I need a spring contact for a C13 outlet. It grips one flat pin, 4 mm high and 2 thick, and carries 10 A.

Datum: the pin's axis, and the plane where the housing's cover begins. The nose's face is 21 mm in front. Pins reach 11.5 to 15.5 mm in from that face, and the contact must stay 5 mm behind it. The chamber is 5 mm wide, narrowing to 4.7 at the front, with room from 2.7 mm below the axis to 3.7 above, and from 3.9 below in the first 6.5 mm. The housing will be shaped to stop the contact both ways.

Behind the plane come a 2.8 mm cover, then a copper bar 1 mm thick, its underside 2 mm above the axis. The bar's lug is 4.4 wide and lies 3.35 to 4.55 behind the plane; from there to 6.2 the bar is 2.9 wide. Stay within 6.8 mm behind the plane. The joint is soldered and must hold itself meanwhile.

Three contacts together hold a plug with 10 to 50 N; friction may fall to 0.17. 70 C, dry. 600,000 a year.

Holding 10 N with three contacts at a friction of 0.17 takes about 10 N on each side of each pin. Two leaves of phosphor bronze, 0.6 mm thick and 4.1 wide, supply it. Their waist gap of about 1.1 mm makes a 2 mm pin spread each by 0.44.

The leaves grow from a U channel, 3 mm wide inside and 6.5 long. Its walls are held only at the base and the rear, so they flex too. With that I estimate 10 N and 450 MPa against a yield of 650, to be tested. A round relief of 1.5 mm radius lifts each leaf's root clear of the bend.

Flared tips guide the pin in and end 5.4 mm behind the nose's face. The walls run back as two flat tails, notched for the bar's lug, and their tangs are staked over it before soldering.

At 600,000 a year a progressive die pays. Bends have an inside radius of 1.2 mm, twice the strip. The finish is nickel.

CAD program (OpenSCAD, mm):

```openscad
// Contact.

$fn = 96;
eps = 0.01;

PIN_W = 4;
COVER_T = 2.8;
STRIP_T = 0.6;
STRIP_R = 1.2;
CHANNEL_W = 3;
CHANNEL_L = 6.5;
LEAF_W = 4.1;
RELIEF_R = 1.5;  // a round relief lifts the leaf's root clear of the channel's bend
LEAF_ROOT = 8.6;
LEAF_L = 5.7;
LEAF_GAP = 1;
FLARE_L = 1.2;
FLARE_ANGLE = 25;
CONTACT_TAIL = [0.5, 1.3, 1.6];
TANG_PROUD = 0.6;
STAKE_H = 0.45;
TAIL_R = 0.3;
BAR_T = 1;
TAIL_TOP = PIN_W / 2 + BAR_T + TANG_PROUD;

function unit(v) = v / norm(v);

// The points of an arc of radius r that rounds corner q between its neighbours p and s.
function corner_arc(p, q, s, r) =
    let (
        u = unit(p - q),
        v = unit(s - q),
        half = acos(u * v) / 2,
        centre = q + unit(u + v) * r / sin(half),
        start = q + u * r / tan(half) - centre,
        from = atan2(start[1], start[0]),
        turn = sign(cross(q - p, s - q)) * (180 - 2 * half),
        n = max(2, ceil($fn * abs(turn) / 360))
    )
    [for (i = [0:n]) centre + r * [cos(from + turn * i / n), sin(from + turn * i / n)]];

// A face from corners [x, y, radius].
module rounded(corners) {
    n = len(corners);
    points = [for (c = corners) [c[0], c[1]]];
    polygon([
        for (i = [0:n - 1])
            each corners[i][2] == 0
                ? [points[i]]
                : corner_arc(points[(i + n - 1) % n], points[i], points[(i + 1) % n], corners[i][2])
    ]);
}

// The corners of a staked tail, from its upper edge round its end: [distance behind its moulding, height, radius].
function tail_outline(land, notch, tang) =
    let (
        seat = PIN_W / 2,
        front = land + notch,
        end = land + notch + tang,
        lip = front - tang * (TANG_PROUD / STAKE_H - 1),
        bar_top = seat + BAR_T
    )
    [
        [land, TAIL_TOP, 0], [land, seat, 0], [front, seat, 0],
        [front, bar_top, 0], [lip, bar_top, 0],
        [lip, bar_top + STAKE_H, TAIL_R], [end, bar_top + STAKE_H, TAIL_R],
        [end, -seat, TAIL_R]
    ];

// Corners of the middle of one wall and its leaf, [x, y]: channel, root, waist, flared tip.
function leaf_line() =
    let (
        wall = (CHANNEL_W + STRIP_T) / 2,
        waist = (LEAF_GAP + STRIP_T) / 2,
        x = LEAF_ROOT + LEAF_L
    )
    [
        [CHANNEL_L - eps, wall],  // the leaf overlaps the end of its wall
        [LEAF_ROOT, wall],
        [x, waist],
        [x + FLARE_L, waist + FLARE_L * tan(FLARE_ANGLE)]
    ];

// The corners [x, y, radius] of the leaf's face at distance d to the left of its middle line.
function leaf_face(d) =
    let (
        line = leaf_line(),
        last = len(line) - 1,
        headings = [for (i = [0:last - 1]) atan2(line[i + 1][1] - line[i][1], line[i + 1][0] - line[i][0])]
    )
    [
        for (i = [0:last])
            let (
                a = headings[max(i - 1, 0)],
                b = headings[min(i, last - 1)],
                mean = (a + b) / 2,
                reach = d / cos((b - a) / 2),
                r = i == 0 || i == last ? 0 : STRIP_R + STRIP_T / 2 + (b < a ? d : -d)
            )
            [line[i][0] - reach * sin(mean), line[i][1] + reach * cos(mean), r]
    ];

// The inside of the contact's U section about the pin's axis, grown at its sides and base.
module channel_section(grow, top = TAIL_TOP) {
    w = CHANNEL_W / 2 + grow;
    r = STRIP_R + grow;
    low = -PIN_W / 2 - r;
    rounded([[-w, low, r], [w, low, r], [w, top, 0], [-w, top, 0]]);
}

module channel() {
    tail_l = COVER_T + CONTACT_TAIL * [1, 1, 1];
    translate([-tail_l, 0, 0])
        rotate([90, 0, 90])
            linear_extrude(height = tail_l + CHANNEL_L)
                difference() {
                    channel_section(STRIP_T);
                    channel_section(0, TAIL_TOP + eps);
                }
}

// The contact's outline from the side, [x, z, radius], with the channel drawn down to base and the leaf out to tip.
function contact_side(base, tip) =
    let (
        low = -PIN_W / 2,
        tail = tail_outline(CONTACT_TAIL[0], CONTACT_TAIL[1], CONTACT_TAIL[2])
    )
    [
        for (c = tail) [-COVER_T - c[0], c[1], c[2]],
        [0, low, 0], [0, base, 0], [CHANNEL_L, base, 0], [CHANNEL_L, TAIL_TOP - LEAF_W, RELIEF_R],
        [tip, low, 0], [tip, low + LEAF_W, 0], [CHANNEL_L, TAIL_TOP, 0]
    ];

module leaf(strip) {
    translate([0, 0, -PIN_W / 2])
        linear_extrude(height = PIN_W / 2 + TAIL_TOP)
            rounded(strip);
}

// A channel with two leaves along +x; its two walls run on along -x as flat tails. The pin comes in on the x axis.
module contact() {
    right = leaf_face(-STRIP_T / 2);
    left = leaf_face(STRIP_T / 2);
    strip = [each right, for (i = [len(left) - 1:-1:0]) left[i]];
    tip = max([for (c = strip) c[0]]);
    intersection() {
        union() {
            channel();
            leaf(strip);
            mirror([0, 1, 0]) leaf(strip);
        }
        rotate([90, 0, 0])
            linear_extrude(height = 2 * CHANNEL_W, center = true)
                rounded(contact_side(-PIN_W, tip));
    }
}

contact();
```
